This housing carries a servo motor's two M23 receptacles and leads their wires into the motor. Datum: shaft axis (y up) and the front of the rear shield.

The shield has 3.4 mm holes at (±34, 40.5), (0, 59) and (±23, 71), locating holes of 3.2 mm at (0, 47) and (0, 70.5), and 22 x 14 mm windows at (±19, 52.5). It is 80 mm wide and 5 mm thick up to y = 66; above that, a tab 72 mm wide and 2.5 mm thick reaches y = 75, its top corners cut off by 5.5 mm. M3 x 10 screws come through from behind. A 1 mm gasket between must close to 0.8 mm.

The receptacles sit at x = ±20, y = 57.5, 18.8 mm ahead of the shield, facing forward, 11° up. Each has a 26 mm square base 2.8 mm thick, a tail 18.8 mm across, a 20 x 1.5 O-ring and M2.5 x 6 screws on a 19.8 mm square outside that ring.

The motor body's top is at y = 40, cut away beyond x = ±29. Keep power and signal apart. IP65; plug loads only. 4,000 a year.

As cast, the box is open only towards the shield, so a die parted at that face forms both wire rooms in one pull. A380 with 3 mm walls carries plug loads easily, and a 3 mm rib between the rooms separates power from signal.

The receptacle screws lie outside their O-rings, so a through hole would let water in. I make the front 6.5 mm thick and the holes blind: 4.8 mm drilled, 4 mm tapped. The screws use 3.2 mm of that. The two 19 mm ports are cut square to the leaning front.

At the back, a stop 0.8 mm high surrounds each of the five M3 threads. The screws pull metal to metal and the gasket always closes by a fifth. Two cast pips, 3 mm across and 3 mm high, locate the block. Its underside steps over the body: y = 40.7 in the middle, 35.5 beyond x = ±30.

CAD program (CadQuery, mm):

```python
"""Connector block.

z points to the rear; z = 0 is the face that the gasket lies on, 0.8 mm ahead of the shield's front, which the stops touch.
"""

import math
import cadquery as cq

DRAFT_IN = 3
PITCH = {2.5: 0.45, 3: 0.5, 4: 0.7, 5: 0.8, 8: 1.25}  # ISO coarse threads
DRILL_POINT = 140  # degrees
FRAME = 80
TAB_HALF = 36
STOP_H = 0.8
STOP_D = 5
BLOCK_BOTTOM, BLOCK_TOP, BLOCK_CORNER, SADDLE_HALF, SADDLE_TOP = 35.5, 76, 5.5, 30, 40.7
BLOCK_DEPTH, BLOCK_LEAN, BLOCK_DRAFT = 18, 11, 1  # depth at the receptacles; the front leans back
BLOCK_WALL, BLOCK_FRONT_T, BLOCK_RIB_T, BLOCK_BOSS_D = 3, 6.5, 3, 7
TAB_SCREW_X, TAB_SCREW_Y, TAB_BOSS_R = 23, 71, 4.5  # two screws through the tab close the gasket's top corners; it seals inboard of them
TAB_SCREWS = ((-TAB_SCREW_X, TAB_SCREW_Y), (TAB_SCREW_X, TAB_SCREW_Y))
BLOCK_SCREWS = ((-34, 40.5), (34, 40.5), (0, 59), *TAB_SCREWS)
BLOCK_M, BLOCK_THREAD_L, BLOCK_DRILL_L = 3, 8.5, 10
PIP_YS = (47, 70.5)
PIP_D = 3
PIP_H = 3
PORT_X, PORT_Y = 20, 57.5
PORT_HOLE, PORT_THREAD_L, PORT_DRILL_L = 19, 4, 4.8  # the screw holes are blind, as they lie outside the O-ring
PORT_SCREW_PITCH = 19.8
PORT_M = 2.5


def lean(depth, angle=DRAFT_IN):
    """How far a drafted wall moves over a depth."""
    return depth * math.tan(math.radians(angle))


def polar(radius, angle):
    return radius * math.cos(math.radians(angle)), radius * math.sin(math.radians(angle))


def four(x, y):
    return [(x, y), (-x, y), (-x, -y), (x, -y)]


def both_sides(half):
    """Corners (x, y, radius) of the right half, from the bottom up, and their mirror images."""
    return [*half, *[(-x, y, r) for x, y, r in reversed(half)]]


def outline(corners):
    """A closed wire through corners (x, y, radius)."""
    face = cq.Face.makeFromWires(cq.Wire.makePolygon([cq.Vector(x, y, 0) for x, y, _ in corners], close=True))
    for x, y, radius in corners:
        corner = min(face.Vertices(), key=lambda v: (v.Center() - cq.Vector(x, y, 0)).Length)
        face = face.fillet2D(radius, [corner])
    return face.outerWire()


def blind_hole(d, depth, thread=None, thread_depth=0):
    """The room of a drilled, and perhaps tapped, hole from z = 0 down."""
    mouth = [(thread / 2, 0), (thread / 2, -thread_depth), (d / 2, -thread_depth)] if thread else [(d / 2, 0)]
    profile = [(0, 0), *mouth, (d / 2, -depth), (0, -depth - lean(d / 2, 90 - DRILL_POINT / 2))]
    return cq.Workplane("XZ").polyline(profile).close().revolve(360, (0, 0, 0), (0, 1, 0)).val()


PIPS = [(0, y) for y in PIP_YS]
PORTS = [(PORT_X, 0), (-PORT_X, 0)]
PORT_SCREWS = four(PORT_SCREW_PITCH / 2, PORT_SCREW_PITCH / 2)
BLOCK_FRONT = cq.Plane(origin=(0, PORT_Y, -BLOCK_DEPTH), xDir=(-1, 0, 0), normal=(0, *polar(1, BLOCK_LEAN - 90)))  # its z points out of the block


def drafted(corners, depth, angle, inset, radius):
    """A drafted body from z = 0 down to a plane inset from the block's front, with its front edges rounded."""
    start = outline(corners)
    end = start.offset2D(-lean(depth, angle), "intersection")[0].moved(cq.Location((0, 0, -depth)))
    waste = cq.Workplane(BLOCK_FRONT).workplane(offset=-inset).rect(200, 200).extrude(50)
    body = cq.Workplane(obj=cq.Solid.makeLoft([start, end], True)).cut(waste)
    return body.faces("<Z").edges().fillet(radius)


def block_casting():
    half, deepest = FRAME / 2, BLOCK_DEPTH + 8
    rim = both_sides([(SADDLE_HALF, SADDLE_TOP, 1), (SADDLE_HALF, BLOCK_BOTTOM, 1.2), (half, BLOCK_BOTTOM, 1.2), (half, BLOCK_TOP - BLOCK_CORNER, 1.2), (half - BLOCK_CORNER, BLOCK_TOP, 1.2)])
    side, floor, roof, neck = half - BLOCK_WALL, SADDLE_TOP + BLOCK_WALL, BLOCK_TOP - BLOCK_WALL - 0.5, TAB_HALF - BLOCK_WALL
    rib, boss, screw = BLOCK_RIB_T / 2, BLOCK_BOSS_D / 2, BLOCK_SCREWS[2][1]
    outer, inner, low = TAB_SCREW_X + TAB_BOSS_R, TAB_SCREW_X - TAB_BOSS_R, TAB_SCREW_Y - TAB_BOSS_R
    tab_boss = [(outer, roof, 1.2), (outer, low, 4), (inner, low, 4), (inner, roof, 1.2)]
    room = [(boss, floor, 1.2), (side - 5, floor, 2), (side, floor + 5, 2), (side, PORT_Y - 2, 2), (neck, PORT_Y + 2, 2), (neck, roof - 3, 2), (neck - 3, roof, 2), *tab_boss, (boss, roof, 1.2),
            (boss, PIP_YS[1] - 2, 1.2), (rib, PIP_YS[1] - 4, 1.2), (rib, screw + 4, 1.2), (boss, screw + 2, 1.2), (boss, screw - 2, 1.2), (rib, screw - 4, 1.2), (rib, PIP_YS[0] + 4, 1.2), (boss, PIP_YS[0] + 2, 1.2)]
    casting = drafted(rim, deepest, BLOCK_DRAFT, 0, 0.5)
    power = drafted(room, deepest - 6, 2, BLOCK_FRONT_T, 0.55)
    casting = casting.cut(power).cut(power.mirror("YZ"))  # one room for power, one for signal
    pips = cq.Workplane("XY").pushPoints(PIPS).circle(PIP_D / 2).extrude(PIP_H, taper=2 * DRAFT_IN)
    stops = cq.Workplane("XY").pushPoints(BLOCK_SCREWS).circle(STOP_D / 2).extrude(STOP_H, taper=DRAFT_IN)
    return casting.union(pips).union(stops)


port_tap = blind_hole(PORT_M - PITCH[PORT_M], PORT_DRILL_L, PORT_M, PORT_THREAD_L)
block_tap = blind_hole(BLOCK_M - PITCH[BLOCK_M], BLOCK_DRILL_L, BLOCK_M, BLOCK_THREAD_L)

port_holes = cq.Workplane(BLOCK_FRONT).pushPoints(PORTS).circle(PORT_HOLE / 2).extrude(-(BLOCK_FRONT_T + 1))
port_taps = (
    cq.Workplane(BLOCK_FRONT)
    .pushPoints([(px + x, py + y) for px, py in PORTS for x, y in PORT_SCREWS])
    .eachpoint(lambda loc: port_tap.moved(loc), True)
)
block_taps = (
    cq.Workplane("XY", origin=(0, 0, STOP_H))
    .pushPoints(BLOCK_SCREWS)
    .eachpoint(lambda loc: block_tap.moved(loc), True)
)

result = block_casting().cut(port_holes).cut(port_taps).cut(block_taps)
```
